- Carries a tilting lamp on the top of a crawler's side case.
- Datum: the tilt axis, which runs crosswise; its height above the case is free.
- Lamp stalk: a tongue 8 thick and 15.5 long fore and aft, with square lower corners 6 below the axis. It turns on an M4 screw, with a wave washer of 0.7 working height beside it.
- The stalk must stop 20 degrees either way from upright.
- Case top: flat, 24 wide. M4 threads at 5.5 each side, 16 behind the axis; 2.5 mm dowels on the centreline, 19 behind and 2 ahead.
- A 3 mm guard plate fits on one side, at the axis and by an M3 screw 15 ahead. It is on the right of one lamp and on the left of the other.
- Load: 70 N upward at the lamp's tip, 73 ahead when tilted fully up.
- 80 a year.

The stop can come free if the slot's floor is at the right depth. Tilted 20 degrees, the tongue's corner is 6 cos 20° + 7.75 sin 20° = 8.3 mm below the axis, so the floor goes there. With a 5 mm base the axis is 13.3 above the case.

The slot is 8.7 wide for tongue and washer, between cheeks of 6.15. They end 7 mm behind the axis, which leaves the two M4 heads free for a driver.

Lifting by the lamp bends the base at those screws: 70 × (73 + 16) = 6.2 N m. Across the 12 mm left beside the holes that is 125 MPa, against 276 for 6061-T6. The base pries on its rear edge, 6 mm behind the screws, so each carries about 0.55 kN, well within an M4.

The guard's M3 thread runs through both cheeks, so one foot serves either side. It is milled from flat bar.

The model, in CadQuery:

```python
"""Lamp foot. From the aiming pivot."""

from math import cos, radians, sin
import cadquery as cq

CLEAR = {2: 2.2, 2.5: 2.9, 3: 3.4, 4: 4.5, 5: 5.5, 6: 6.6}
SLIP = 0.03  # holes that slide over dowels are reamed so much over
LAMP_SWING = 20
STALK_D = 15.5
TONGUE_T = 8
TONGUE_DOWN = 6
FOOT_W, FOOT_T, FOOT_BACK, FOOT_FORE, CHEEK_BACK, CHEEK_UP, FOOT_SCREW = 21, 5, 22, 21, 7, 5, (5.5, -16)
WAVE_GAP = 0.7
GUARD_SCREW_Y = 15
PEG_D = 2.5
FOOT_PEG_YS = (-19, 2)
FOOT_DROP = TONGUE_DOWN * cos(radians(LAMP_SWING)) + STALK_D / 2 * sin(radians(LAMP_SWING)) + FOOT_T
SIDES = (-1, 1)

floor = cq.Workplane("XY", origin=(0, 0, FOOT_T - FOOT_DROP))
side = cq.Workplane("YZ", origin=(FOOT_W / 2, 0, 0))

behind_cheeks = floor.center(0, -CHEEK_BACK - FOOT_BACK / 2).box(
    2 * FOOT_W, FOOT_BACK, 2 * FOOT_DROP, centered=(True, True, False)
)
tongue_slot = floor.center(0, -CHEEK_BACK + FOOT_FORE).box(
    TONGUE_T + WAVE_GAP, 2 * FOOT_FORE, 2 * FOOT_DROP, centered=(True, True, False)
)

result = (
    cq.Workplane("XY", origin=(0, (FOOT_FORE - FOOT_BACK) / 2, -FOOT_DROP))
    .rect(FOOT_W, FOOT_FORE + FOOT_BACK)
    .extrude(FOOT_DROP + CHEEK_UP)
    .edges("|Z")
    .fillet(1.5)
    .cut(behind_cheeks)
    .cut(tongue_slot)
    .copyWorkplane(floor)
    .pushPoints([(s * FOOT_SCREW[0], FOOT_SCREW[1]) for s in SIDES])
    .hole(CLEAR[4], FOOT_T)
    .copyWorkplane(floor)
    .pushPoints([(0, y) for y in FOOT_PEG_YS])
    .hole(PEG_D + SLIP, FOOT_T)
    .copyWorkplane(side)
    .pushPoints([(0, 0)])
    .hole(4.1, FOOT_W)
    .copyWorkplane(side)
    .pushPoints([(GUARD_SCREW_Y, 0)])
    .hole(3, FOOT_W)
)
```
